To reach a robot vacuum's roller, the owner turns the robot over and slides a latch on the frame under it. Design the left one, 500,000 a year. Measure x outward from the latch's middle and z from the floor. The frame gives it a well with its open face at z 3 and its floor at 4.95, from x -24 to 18.7 and 13.5 wide, with slots through that floor. Two rails inside have their tops at 8.95, for a 7 mm washer under a 2.2 mm screw at x 11.5. The carrier's plate, from z 9 to 11.2, must be caught at its slot's edge at x 17.2. A spring, 3.2 outside and 2.5 inside, pushes outward with 1.7 N along z 6.7. The latch may move 3 mm inward. A finger comes from the rear through a notch 18 wide and up to z 6.9. It holds under 1 N, and must snap shut when the frame is pressed on.

Acetal slides dry on the frame and is tough enough for a thin hook, so base, hook and finger hold are one moulding. Its base is a plate 37 x 13 and 1.9 thick, flush with the frame's face, and it leaves room for 3 mm of travel.

The hook is 2 thick and rises through the carrier's slot. Its barb stands out 1.5 and catches 1.4 of the plate, so the 3 mm stroke frees it by 1.6. The barb's top slopes, so pressing the frame on pushes the latch aside.

A boss reaches up to the rails and takes the screw. The washer then hangs the latch on the rails while it slides. The spring sits over a peg 1.6 square.

The finger hold is 14 wide and 3.9 deep, and open to the rear. An arrow 0.3 deep shows the way to open. Hook and peg each need a slide in the mould.

The part in CadQuery (millimetres):

```python
"""Left frame latch."""

import math
import cadquery as cq

WALL = 2.2
FINE = 0.6
PILOT = 1.7  # thread-forming screw
BOSS = 5
CARRIER_Z = 9
FRAME_Z = 3
LATCH_L = 37
LATCH_W = 13
LATCH_BOSS = 11.5
LATCH_HOOK = 17.1
LATCH_BARB = 1.5
HOLD_IN = -6
HOLD_OUT = 8
HOLD_FRONT = -5
HOLD_TOP = 6.9
HOLD_WALL = 1.3


def lean(height, draft=FINE):
    return height * math.tan(math.radians(draft))


LATCH_TOP = FRAME_Z + 1.9
DISH_IN, DISH_OUT, DISH_TOP = HOLD_IN - HOLD_WALL, HOLD_OUT + HOLD_WALL, HOLD_TOP + HOLD_WALL  # the finger hold from inside
LATCH_Z = LATCH_TOP + 1.8


def make_left_frame_latch():
    """About its middle; it catches toward +x. Its finger hold lies off centre, and is open to the rear."""
    under, hook = CARRIER_Z + WALL + 0.05, LATCH_HOOK

    plate = (
        cq.Workplane("XY", origin=(0, 0, FRAME_Z))
        .rect(LATCH_L, LATCH_W)
        .extrude(LATCH_TOP - FRAME_Z)
        .edges("|Z")
        .fillet(2.5)
    )
    dish = (
        cq.Workplane("XY", origin=((DISH_IN + DISH_OUT) / 2, 0, LATCH_TOP))
        .rect(DISH_OUT - DISH_IN, LATCH_W)
        .extrude(DISH_TOP - LATCH_TOP, taper=FINE)
    )

    # The pilot has a lead-in at its mouth
    boss = (
        cq.Workplane("XY", origin=(LATCH_BOSS, 0, LATCH_TOP))
        .circle(BOSS / 2)
        .extrude(CARRIER_Z - LATCH_TOP, taper=FINE)
    )
    hole_to, r = FRAME_Z + 1.1, PILOT / 2 + 0.04
    pilot = (
        cq.Workplane("XZ", origin=(LATCH_BOSS, 0, 0))
        .polyline([
            (0, hole_to),
            (r - lean(CARRIER_Z - hole_to, 0.8), hole_to),
            (r, CARRIER_Z - 0.4),
            (r + 0.5, CARRIER_Z + 0.1),
            (0, CARRIER_Z + 0.1),
        ])
        .close()
        .revolve(360, (0, 0), (0, 1))
    )

    barb_sides = (
        cq.Workplane("XY", origin=(15, 0, LATCH_TOP))
        .rect(30, 5)
        .extrude(20 - LATCH_TOP, taper=FINE)
    )
    barb = (
        cq.Workplane("XZ")
        .polyline([
            (hook - 2, LATCH_TOP),
            (hook, LATCH_TOP),
            (hook, under),
            (hook + LATCH_BARB, under),
            (hook + LATCH_BARB, under + 0.7),
            (hook - 0.3, under + 2.8),
            (hook - 1.8, under + 2.8),
        ])
        .close()
        .extrude(3, both=True)
        .intersect(barb_sides)
    )

    # the spring sits on this
    peg = cq.Workplane("YZ", origin=(DISH_IN - 4.5, 0, LATCH_Z)).rect(1.6, 1.6).extrude(4.6)

    hold = (
        cq.Workplane("XY", origin=((HOLD_IN + HOLD_OUT) / 2, (HOLD_FRONT + LATCH_W) / 2, FRAME_Z))
        .placeSketch(
            cq.Sketch().rect(HOLD_OUT - HOLD_IN, LATCH_W - HOLD_FRONT).vertices().fillet(2.5)
        )
        .extrude(HOLD_TOP - FRAME_Z, taper=3)
    )

    # an arrow shows the way to open
    arrow = (
        cq.Workplane("XY", origin=(0, 0, FRAME_Z))
        .polyline([(-14.5, 0), (-10.5, -2.3), (-10.5, 2.3)])
        .close()
        .extrude(0.3)
    )

    return (
        plate.union(dish)
        .union(boss)
        .cut(pilot)
        .union(barb)
        .union(peg)
        .cut(hold)
        .cut(arrow)
    )


result = make_left_frame_latch()
```
